At a boat's masthead a satellite receiver and compass sit in a closed room in the front part of a plastic housing. This seal keeps spray out between housing and lid. Ten a year.

Datum: mast axis; x aft, y across (mm).

- The housing is 60 wide with a half-round front end at x = -61. Its walls are 2.5 thick.
- The room ends at a partition whose rear face is at x = 66.
- Housing and lid each have a flat land, from the wall to 7 inside the housing's outline, and from x = 61.5 to 66 along the partition.
- When the rims meet, the lands are 2 apart.
- M3 screws pass through the lands at (-38, ±20) and (45, ±21), inside round pads of 9.
- The lid is plastic and its screws are small, so the seal must close under light force.
- Sun, rain and spray; opened now and then for service.

Light closing force calls for a soft seal. Closed-cell EPDM sponge, 3 mm thick, is squeezed to 2 mm when the rims meet. That is a third of its height, enough to follow printed faces, and the rims stop the screws from crushing it. EPDM also stands sun and rain.

The ring follows the lands. Its outer edge lies 2.7 mm inside the housing's outline, so it drops in 0.2 mm clear of the wall. That leaves a band 4.3 mm wide along the sides and 4.5 mm across the partition.

Each screw stands just inside the room, where the band alone would miss it. A 9 mm eye surrounds it, with a 3.4 mm hole, so 2.8 mm of sponge seals round every screw.

One flat, closed outline can be laser-cut from sheet with no joint to leak and no die to pay for.

CAD program (CadQuery, mm):

```python
"""Tip gasket. EPDM sponge, squeezed from 3 to 2 when the lid's rim meets the housing's."""

import cadquery as cq

CLEAR = {3: 3.4, 4: 4.5, 5: 5.5, 8: 9}  # ISO 273 clearance holes
TIP_FRONT = -61
TIP_W = 60
TIP_WALL = 2.5
TIP_SCREWS = [(-38, -20), (-38, 20), (45, -21), (45, 21), (183, 0)]
TIP_PARTITION = 66
TIP_LAND_W = 4.5
TIP_GASKET_T = 3


def tip_land(inset, thickness):
    """The rim of the sealed room, from so far inside the housing's outline, with an eye round each of its screws."""
    def room(inset, back):
        x = TIP_FRONT + TIP_W / 2
        y = TIP_W / 2 - inset
        return (
            cq.Workplane("XY")
            .moveTo(back, -y)
            .lineTo(back, y)
            .lineTo(x, y)
            .threePointArc((TIP_FRONT + inset, 0), (x, -y))
            .close()
            .extrude(thickness)
        )

    eyes = cq.Workplane("XY").pushPoints(TIP_SCREWS[:-1]).circle(TIP_LAND_W).extrude(thickness)
    return (
        room(inset, TIP_PARTITION)
        .cut(room(TIP_WALL + TIP_LAND_W, TIP_PARTITION - TIP_LAND_W))
        .union(eyes)
    )


ring = (
    tip_land(TIP_WALL + 0.2, TIP_GASKET_T)
    .faces(">Z")
    .workplane(origin=(0, 0, 0))
    .pushPoints(TIP_SCREWS[:-1])
    .hole(CLEAR[3])
)

result = ring
```
